Two windows in the sloping sides of a robot's sheet-metal cover let its owner look for water among the electronics, and each needs a pane that seals out drips and takes knocks from pipes and timbers, 200 a year in all. In the plane of the slope, measured from the upper rear screw hole, forward and down, the M2.5 screw holes lie at 0, 0; 106, 0; -18.5, 41.6 and 150, 41.6, and the opening's corners at 5, 3.8; 104, 3.8; 141, 36.8 and -11.5, 36.8. The pane lies against the inside, where the flat facet is 59 mm deep, 109 long at the top and 198 at the bottom, with its rear corners at -2, -6.5 and -28.8, 52.8, and the right window mirrors the left.

Polycarbonate takes a knock that would crack acrylic, so the pane is cut from 2 mm smoked sheet. It is routed, because a laser chars polycarbonate of this thickness and can set it alight.

Its outline follows the facet: about 110 mm long at the top, 185 mm at the bottom and 50 mm deep. That laps the opening by 8 mm above and 9 mm below, enough for sealing tape and for the screws to stand outside the opening. It also stays clear of the cover's bends, where a flat pane wouldn't lie down.

Four 2.7 mm holes take M2.5 screws with lock nuts, so the thin cover needs no threads. The corners are rounded to 2 mm.

A flat pane without countersinks has no front or back. Turned over, the same piece fits the mirrored window, so one drawing and one cutting file serve both sides.

The model, in build123d:

```python
"""Side pane. Drawn for the left side; the right one is the same pane turned over.

x runs forward and y down the slope, with the upper rear screw hole at -143, 6.5; z = 0 is the pane's inner face."""

from math import hypot
from build123d import *

X, Y, Z = Vector(1, 0, 0), Vector(0, 1, 0), Vector(0, 0, 1)
SKIN = 1.5
PANE = 2
CLEAR_M25 = 2.7
HALF = 97  # over the side plates
WALL_X = 170
COVER_GAP = 0.3  # for the bends' scatter and two coats of powder
COVER = HALF + COVER_GAP + SKIN
HOOD_REAR, HOOD_FRONT, EAVE_Z = -WALL_X - COVER_GAP - SKIN, 26.5, 180
ROOF_REAR, ROOF_FRONT, ROOF_HALF, ROOF_Z = -145, -36, 44, 202.5
SIDE_WINDOW_SCREWS = [(-143, 50), (-161.5, 88.5), (7, 88.5), (-37, 50)]


def at(point, axis=Z, across=None):
    """A place whose z runs along axis."""
    axis = Vector(axis).normalized()
    return Plane(point, across or (Y if abs(axis.X) > 0.99 else X - axis * axis.X), axis).location


def facet(a, b, c):
    """The upward plane through three corners."""
    normal = (Vector(b) - Vector(a)).cross(Vector(c) - Vector(a)).normalized()
    return Plane(a, z_dir=normal if normal.Z > 0 else -normal)


def onto(plane, x, y):
    """The point of a sloping plane over (x, y)."""
    n, o = plane.z_dir, plane.origin
    return Vector(x, y, o.Z - (n.X * (x - o.X) + n.Y * (y - o.Y)) / n.Z)


def hood_side(side):
    return facet((0, side * ROOF_HALF, ROOF_Z), (1, side * ROOF_HALF, ROOF_Z), (0, side * COVER, EAVE_Z))


def hip(end, y, inset):
    """x of the hood's front or rear hip at y, moved into the side facet by inset."""
    top, eave = (ROOF_FRONT, HOOD_FRONT) if end > 0 else (ROOF_REAR, HOOD_REAR)
    slope = (eave - top) / (COVER - ROOF_HALF)
    return top + slope * (abs(y) - ROOF_HALF) - end * inset * hypot(1, slope)


def under(plane):
    """The place of a pane that lies against the inside of a facet."""
    return at(plane.origin - plane.z_dir * (SKIN + PANE), plane.z_dir)


def pane(plane, corners, holes):
    """A pane's outline and screw holes, given in plan."""
    laid = lambda spots: [tuple(Plane(under(plane)).to_local_coords(onto(plane, x, y)))[:2] for x, y in spots]
    with BuildSketch() as sketch:
        Polygon(*laid(corners), align=None)
        fillet(sketch.vertices(), 2)
        with Locations(*laid(holes)):
            Circle(CLEAR_M25 / 2, mode=Mode.SUBTRACT)
    return sketch.sketch


top, low = ROOF_HALF + 2, HALF - 4.5
with BuildPart() as window:
    extrude(pane(hood_side(1), [(hip(end, y, 1), y) for end, y in ((-1, top), (1, top), (1, low), (-1, low))], SIDE_WINDOW_SCREWS), PANE, dir=Z)

result = window.part
```
